- Side cover of a robot's round column. It closes the gap between front and rear covers and hides the frame, so no fixing may show outside.
- 6,000 a year; the same part serves both sides.
- Datum: column axis, heights from the floor, angles from straight sideways.
- Skin: radius 102 mm above 468 mm, flaring below on a 450 mm arc to 165 mm at 239 mm, its lower end.
- Seam lines with the neighbours: ±39.5° at 230 mm, 48° at 328, 45° at 437, 32.5° at 690, closing to a rounded tip at 830.
- Behind it stands an aluminium upright, its face 65 mm from the axis. It has two vertical slots, centred 10 mm either side of the middle, with 6.2 mm mouths, 1.8 mm lips and 11 mm width behind.
- Must come off for service, by hand from inside the opened column.

With no screw allowed outside, the cover clips into the upright's slots. PC-ABS takes repeated bending better than plain ABS.

Three pairs of arms, at 400, 580 and 760 mm, reach in from the 3 mm skin. Each arm is 12 mm wide and, over the two ridges on its outer face, 2 mm thick at the tip, and hooks 0.75 mm behind the outer lip of its slot. Over the shortest arm, about 35 mm from hook to root, that deflection strains the ridges' tops, 1.6 mm from the root's neutral line, by 3 × 1.6 × 0.75/35² = 0.29%, which is low.

A 1.9 mm notch takes the 1.8 mm lip between hook and shoulder, so the cover is held both in and out. Sloped tips let the arms spring in when it is pushed home. Pinching a pair together frees it.

The arms alone don't hold its height, for the slots are vertical. Without a stop the cover would slide down about 1.6 mm, until its flare met the liner inside its lower end, and the 0.4 mm gap at its tip would open to 2 mm. So a T-slot nut with a set screw is clamped in each slot under the lowest arm, its top at 394 mm, and the arms stand on the nuts. That takes two nuts a cover, set to height with a gauge before the cover goes on.

The notches lie across the mould's opening direction and need two slides. The edge stands back 0.2 mm from the seam lines, and the skin is painted.

Paint does not hide sink marks, and a root may be about 60% of the 3 mm skin, or 1.8 mm. Solid arms would have roots of up to 2.6 mm, 87%, and would show outside. So a channel along its outer face thins each arm to 1 mm at the tip and 1.6 mm at the root. Hook, notch and shoulder are on the ridges at either side of it, 0.8 mm wide at the tip and 1.4 mm at the root, where they must end for the core to draw. The largest circle that fits in the root, where ridge and floor meet, is 2 × (1.6 + 1.4 − √(2 × 1.6 × 1.4)) = 1.8 mm across, which is within the limit.

The narrow hooks are strong enough. With a pull of 100 N on one pair of arms alone, they bear 100/(4 × 0.8 × 0.75) = 42 MPa, and PC-ABS yields at about 50.

CAD program (CadQuery, mm):

```python
"""Flank, drawn about the column axis with z from the floor. Straight sideways is -y here; the robot carries it turned 90 degrees to either side."""

import math

import cadquery as cq

WALL = 3
SEAM = 0.2  # each cover stands back this far from a seam
COLUMN_R = 102
FLARE_Z = 468  # the column starts to flare here
FLARE_R = 450
SLOT_TOP = 239
SHOULDER_Z = 1000
FLANK_EDGE = [(39.5, 230), (44.5, 275), (48, 328), (47.5, 380), (45, 437), (37.5, 586), (32.5, 690), (29, 765), (25.5, 803), (16, 825), (0, 830)]  # half angle, height
UPRIGHT_X = 55
UPRIGHT_W = 20
UPRIGHT_D = 40
T_SLOT = [(3.1, -1), (3.1, 1.8), (5.5, 1.8), (5.5, 3.4), (2.9, 6)]  # half width and depth of a 6 mm T-slot, 20 series
FRAME_X = UPRIGHT_X + UPRIGHT_W / 2
SNAP_ZS, SNAP_W, SNAP_CATCH = (400, 580, 760), 12, 0.75  # the lowest pair stands on T-slot nuts, their tops at 394
SNAP_RIDGE = 0.8  # width at the tip of the two ridges that carry an arm's hook, notch and shoulder


def slope(angle):
    return math.tan(math.radians(angle))


def pad(origin, width, height, length, draft=1.5):
    """A rib or pocket that widens from its origin by the draft."""
    more = length * slope(draft)
    return (
        cq.Workplane("XZ", origin=origin)
        .rect(width, height)
        .workplane(offset=length)
        .rect(width + 2 * more, height + 2 * more)
        .loft(ruled=True)
    )


def flare_radius(z, inset=0):
    return COLUMN_R + FLARE_R - math.sqrt((FLARE_R + inset) ** 2 - (FLARE_Z - z) ** 2)


def column(inset=0, bottom=SLOT_TOP - 6, top=SHOULDER_Z + 2):
    """The column and its flare, inset from the skin."""
    point = lambda z: (flare_radius(z, inset), z)
    return (
        cq.Workplane("YZ")
        .moveTo(*point(bottom))
        .threePointArc(point((bottom + FLARE_Z) / 2), point(FLARE_Z))
        .lineTo(COLUMN_R - inset, top)
        .lineTo(0, top)
        .lineTo(0, bottom)
        .close()
        .revolve(360, (0, 0, 0), (0, 1, 0))
    )


EDGE_STEPS = [0.5 + 0.5 * (k / 24) * (0.3 + 0.7 * abs(k / 24)) for k in range(-24, 25)]


def along_edge(edge, grow):
    """Angles and heights along a panel's edge; grow moves the edge outward."""
    curve = cq.Edge.makeSpline([cq.Vector(COLUMN_R * math.radians(a), z, 0) for a, z in edge + [(-a, z) for a, z in edge[-2::-1]]])
    points = []
    for s in EDGE_STEPS:
        tangent = curve.tangentAt(s)
        points.append(curve.positionAt(s) + cq.Vector(tangent.y, -tangent.x, 0) * grow)
    return [(math.degrees(p.x / COLUMN_R), p.y) for p in points]


def sector(edge, grow):
    """All that lies within a panel's edge, seen from the column axis."""
    wires = []
    for depth in (5, 200):
        spots = [cq.Vector(depth * slope(angle), -depth, z) for angle, z in along_edge(edge, grow)]
        wires.append(cq.Wire.assembleEdges([cq.Edge.makeSpline(spots, parameters=EDGE_STEPS), cq.Edge.makeLine(spots[-1], spots[0])]))
    return cq.Workplane(obj=cq.Solid.makeLoft(wires, True))


def under_skin(feature):
    """A boss, rib or well, trimmed where it runs into the column's wall."""
    return feature.intersect(column(WALL / 2))


lip_x, lip_t = UPRIGHT_D / 4 + T_SLOT[1][0], T_SLOT[1][1]

# clips behind the lip of the upright's T-slot, and is pinched free from inside
arm = pad((lip_x + SNAP_CATCH - 1, 5 - FRAME_X, 0), 2, SNAP_W, 55, 0.4)
arm = arm.cut(pad((lip_x + SNAP_CATCH + 0.5, 6 - FRAME_X, 0), 3, SNAP_W - 2 * SNAP_RIDGE, 57, -0.4))  # a channel between the ridges, against sink marks
notch = [(lip_x - 0.1, -FRAME_X), (lip_x + 2, -FRAME_X), (lip_x + 2, lip_t + 0.1 - FRAME_X), (lip_x - 0.1, lip_t + 0.1 - FRAME_X)]
lead_in = [(lip_x - 0.4, 5.1 - FRAME_X), (lip_x + SNAP_CATCH + 0.2, 2.1 - FRAME_X), (lip_x + 2, 5.1 - FRAME_X)]
for corners in (notch, lead_in):
    arm = arm.cut(cq.Workplane("XY").polyline(corners).close().extrude(SNAP_W, both=True))
arms = (arm, arm.mirror("YZ"))

flank = (
    column(0, SLOT_TOP, SHOULDER_Z - SEAM)
    .cut(column(WALL))
    .intersect(sector(FLANK_EDGE, -SEAM))
)
for z in SNAP_ZS:
    for clip in arms:
        flank = flank.union(under_skin(clip.translate((0, 0, z))))

result = flank
```
